At the head of a kalimba, the tails of 15 steel tines rest on this part, which they press onto the soundboard. Measured from the box's head end and the soundboard's top, each tine must bear about 11 mm in and 7 mm up, rising 8° toward the head, with 48 N. The outermost tine edges are 53.4 mm either side of the centre. The clamp's sole begins at 16.6 mm, and the soundboard's edge is rounded over its last 2 mm. Tines arrive from the front, tail first, 4.9 mm above the soundboard, and have to be forced up to their place by hand with at most 60 N, of which about 15 N is lost to friction elsewhere; a fence at the head can hold the part meanwhile. Owners tune by sliding the tines lengthwise. The run is 3,000 a year.

The tail has to climb about 2 mm onto the bar, so the front is a ramp. At 30° and a friction of 0.2, a fair value for steel on waxed wood, the push is 48 x tan(30° + 11°) = 42 N, which with the other 15 N stays under 60 N. A 45° ramp would take about 72 N. The wax is needed: on dry wood friction can reach 0.4 or more, and at 0.4 the push would be 61 N, or 76 N in all. A 2 mm nose radius leads the tail onto the slope.

The top is a 6 mm radius crown, 7 mm high, so a tine bears on one line while it slides for tuning. The wood will dent until the contact is about 1 mm wide, but on this radius that is only some 0.02 mm deep.

The bar is teak strip with the grain along it, 12 mm wide and 114 mm long. It ends 0.6 mm short of the clamp's sole. The strip is rounded behind, a ball mill shapes the ramp and eases the ends by 1 mm, and the bar is oiled. Once the oil is dry, the ramp and crown are rubbed with wax, before any tine goes in. The tines hold it down without glue.

The model, in FreeCAD:

```python
"""Backstop, about the middle of its underside: y = 0 is 10 mm in from the box's head end, z = 0 is the soundboard's top, and the front faces -y."""

from math import cos, radians, sin, tan

import FreeCAD as App
import Part
from FreeCAD import Vector

BAR_L, BAR_EDGE_R = 114, 1
BACKSTOP_R = 6
BACKSTOP_H = 7
RAMP, NOSE_R = 30, 2  # the backstop's front is a slope with a rounded foot, which leads a tine's tail up to the crown

crown_z = BACKSTOP_H - BACKSTOP_R
ramp_top = (-BACKSTOP_R * sin(radians(RAMP)), crown_z + BACKSTOP_R * cos(radians(RAMP)))
ramp_foot = (-BACKSTOP_R, ramp_top[1] - (BACKSTOP_R + ramp_top[0]) * tan(radians(RAMP)))

end_x = BAR_L / 2
crown = Part.Arc(
    Vector(-end_x, BACKSTOP_R, crown_z),
    Vector(-end_x, 0, BACKSTOP_H),
    Vector(-end_x, *ramp_top),
).toShape()
sides = Part.makePolygon([
    Vector(-end_x, *ramp_top),
    Vector(-end_x, *ramp_foot),
    Vector(-end_x, -BACKSTOP_R, 0),
    Vector(-end_x, BACKSTOP_R, 0),
    Vector(-end_x, BACKSTOP_R, crown_z),
])
bar = Part.Face(Part.Wire([crown] + sides.Edges)).extrude(Vector(BAR_L, 0, 0))

nose = [e for e in bar.Edges if e.CenterOfMass.distanceToPoint(Vector(0, *ramp_foot)) < 1e-4]
bar = bar.makeFillet(NOSE_R, nose)

end_edges = [e for e in bar.Edges if abs(e.CenterOfMass.x) > end_x - 1e-4 and e.CenterOfMass.z > 1e-4]
bar = bar.makeFillet(BAR_EDGE_R, end_edges)

result = bar
Part.show(result)
```
